At the rear end of a weld head's 12.7 mm shaft, this part carries a glass encoder scale, 32 x 6 x 1.1 mm, past a fixed readhead. From the shaft's end and axis: the scale is centred 4 mm behind the end, with its outer face 10.6 mm to the side and parallel to the shaft. For location the shaft has a flat 3 mm off the axis on that same side, 5 mm long from the end, closed by a shoulder with a 1.5 mm radius. A plate comes within 13 mm ahead of the shaft's end, and a cover within 20.5 mm behind. The shaft moves 25.4 mm at up to 762 mm/s and meets rubber stops; the scale may not shift or be set by eye. The yearly need is 300.

Angle and place must come from the shaft itself. A 3 mm dowel pressed across the holder lies on the shaft's flat and nests in the radius of its shoulder, so both are fixed when the holder is pushed home. A slit and one M3 screw then clamp the 12.7 mm bore.

The clamp is 12 mm long, which stays 1 mm short of the plate at the worst stop. A tongue 2.5 mm thick reaches 20 mm behind the shaft's end and supports the glass over its full length. The scale lies in a seat 6.1 mm wide and 0.5 mm deep, which sets its line and puts its face at 10.6 mm. The glass is bonded after clamping, so the closing slit doesn't strain it. The seat is open at both ends, since a shoulder would have to stand in the 1 mm left to the plate or the 0.5 mm left to the cover. Alone it would leave the glass's place lengthwise to the eye, so a flat block sets that: it is clamped against the tongue's rear end, and the glass is pushed up to it and stays there until the bond has set. The glass then ends 20 mm behind the shaft's end, which puts its centre at 4 mm. The block is of PTFE, to which the bond doesn't stick.

A 3.5 mm fillet joins tongue and clamp. The piece is milled from 6061, light enough to add little to the moving mass.

CAD program (CadQuery, mm):

```python
"""Scale holder. Bore along x, which starts at the shaft's rear end."""

import cadquery as cq

M3_D, M3_CLEAR = 3, 3.4
BREAK = 0.3
DOWEL3_D, DOWEL3_TIGHT, DOWEL3_SLIP = 3, 2.98, 3.02
STROKE, OVERRUN = 25.4, 0.6  # the overrun keeps the full stroke free when the bumpers are thick
TRAVEL = STROKE + OVERRUN
SHAFT_D = 12.7
SHAFT_BACK = -67
FLAT_AT, FLAT_L = -3, 5  # the scale holder's dowel lies on this flat and against its shoulder
SLIT_W = 1
HEAD_X = -58
SCALE_L = 32
SCALE_SEAT = 0.5
SCALE_SEAT_W = 6.1
SCALE_X = HEAD_X - TRAVEL / 2
HOLDER_H, HOLDER_FACE, HOLDER_END, TONGUE_T, HOLDER_R = 18, -10, 15, 2.5, 3.5
HOLDER_SCREW_AT, HOLDER_SLIT_END = 10.5, 0
HOLDER_DOWEL_AT = (FLAT_L - DOWEL3_D / 2, FLAT_AT - DOWEL3_SLIP / 2)
TONGUE_AT = SCALE_X - SHAFT_BACK
HOLDER_T = TONGUE_AT + SCALE_L / 2

holder = (
    cq.Workplane("XY")
    .polyline([
        (TONGUE_AT - SCALE_L / 2, HOLDER_FACE),
        (HOLDER_T, HOLDER_FACE),
        (HOLDER_T, HOLDER_END),
        (0, HOLDER_END),
        (0, HOLDER_FACE + TONGUE_T),
        (TONGUE_AT - SCALE_L / 2, HOLDER_FACE + TONGUE_T),
    ])
    .close()
    .extrude(HOLDER_H / 2, both=True)
    .edges(cq.selectors.NearestToPointSelector((0, HOLDER_FACE + TONGUE_T, 0)))
    .fillet(HOLDER_R)
)

# open at both ends; a flat block at the tongue's rear end sets the glass
holder = holder.cut(
    cq.Workplane("XY", origin=(TONGUE_AT, HOLDER_FACE, 0)).box(SCALE_L, 2 * SCALE_SEAT, SCALE_SEAT_W)
)

holder = (
    holder.copyWorkplane(cq.Workplane("YZ", origin=(HOLDER_T, 0, 0)))
    .hole(SHAFT_D, HOLDER_T + HOLDER_R)
    .faces(">X")
    .edges("%CIRCLE")
    .chamfer(BREAK)
)

holder = (
    holder.copyWorkplane(cq.Workplane("XY", origin=(0, 0, HOLDER_H / 2)))
    .pushPoints([(HOLDER_T / 2, HOLDER_SCREW_AT)])
    .cboreHole(M3_D, M3_CLEAR, HOLDER_H / 2)
    .copyWorkplane(cq.Workplane("XY", origin=(0, 0, HOLDER_H / 2)))
    .pushPoints([HOLDER_DOWEL_AT])
    .hole(DOWEL3_TIGHT)
)

holder = holder.cut(
    cq.Workplane("XY", origin=(0, HOLDER_SLIT_END, 0))
    .box(HOLDER_T, HOLDER_END, SLIT_W, centered=(False, False, True))
)

result = holder
```
